Near each end, the crossbeam of a hanging boom is twisted by a post, with up to 270 N m when the boom catches at its middle. The beam is an open channel and can't take that by itself. This piece must carry the twist between two 4 mm ribs that stand 203 mm apart, face to face, and it is welded to both. The channel is 115 mm high and 73.5 mm deep inside. On the outer rib, the flanges of the clamp nuts leave 66 mm free between them in height, centred on the channel's middle, and a socket must still get on the nuts. The place is damp. 400 a year are needed.

Twist calls for a closed section. A 40 x 40 x 1.5 mm square tube encloses 38.5 x 38.5 mm at the middle of its wall, so the shear is 270,000 / (2 x 1,482 x 1.5) = 61 MPa. A 30 mm tube of the same wall would see 111 MPa, close to where stainless 304 yields in shear.

At 40 mm high it leaves 13 mm to the nut flanges above and below, enough for a socket's wall. Its flat ends, sawn square to 203 mm, meet the ribs all round for a plain fillet weld.

Once both ends are welded the tube would be sealed, and hot gas would blow through the last bit of weld. One 5 mm hole at mid-length vents it. It goes through one wall only and is fitted facing down, so it also drains.

CAD program (build123d, mm):

```python
"""Beam tube. Welded between the two ribs at an end of the beam, it takes the post's twist off the open channel. Here z runs along the beam, and +x points down."""

from build123d import *

TUBE, TUBE_WALL, TUBE_R = 40, 1.5, 4
SIDE_X = 250
POST_X = 450
POST = 30
BEAM_L = 2 * POST_X - POST
DROP_T = 4
DROP_FLANGE = 44
DROP_TIP = TUBE / 2 - 2
DROP_WEB = DROP_TIP - DROP_FLANGE + DROP_T / 2
RIB_T = 4
RIB_XS = (SIDE_X + DROP_WEB, (BEAM_L - RIB_T) / 2)
BEAM_TUBE_L = RIB_XS[1] - RIB_XS[0] - RIB_T
BEAM_TUBE_VENT = 5
X = Vector(1, 0, 0)
CUT = Mode.SUBTRACT


def drill(d, points, along, length):
    """Holes of that length, centred on the points."""
    with Locations(*[Plane(p, z_dir=along) for p in points]):
        Cylinder(d / 2, length, mode=CUT)


def pad(w, h, r, z0, z1, at=(0, 0), mode=Mode.ADD):
    """A rectangle with round corners, extruded along z."""
    with BuildSketch(Plane((*at, z0))) as outline:
        RectangleRounded(w, h, r)
    extrude(outline.sketch, amount=z1 - z0, mode=mode)


def square_tube(size, wall, r, z0, z1):
    pad(size, size, r, z0, z1)
    pad(size - 2 * wall, size - 2 * wall, r - wall, z0, z1, mode=CUT)


with BuildPart() as tube:
    square_tube(TUBE, TUBE_WALL, TUBE_R, -BEAM_TUBE_L / 2, BEAM_TUBE_L / 2)
    drill(BEAM_TUBE_VENT, [TUBE / 2 * X], X, TUBE / 2)  # vents it for welding, and drains it

result = tube.part
```
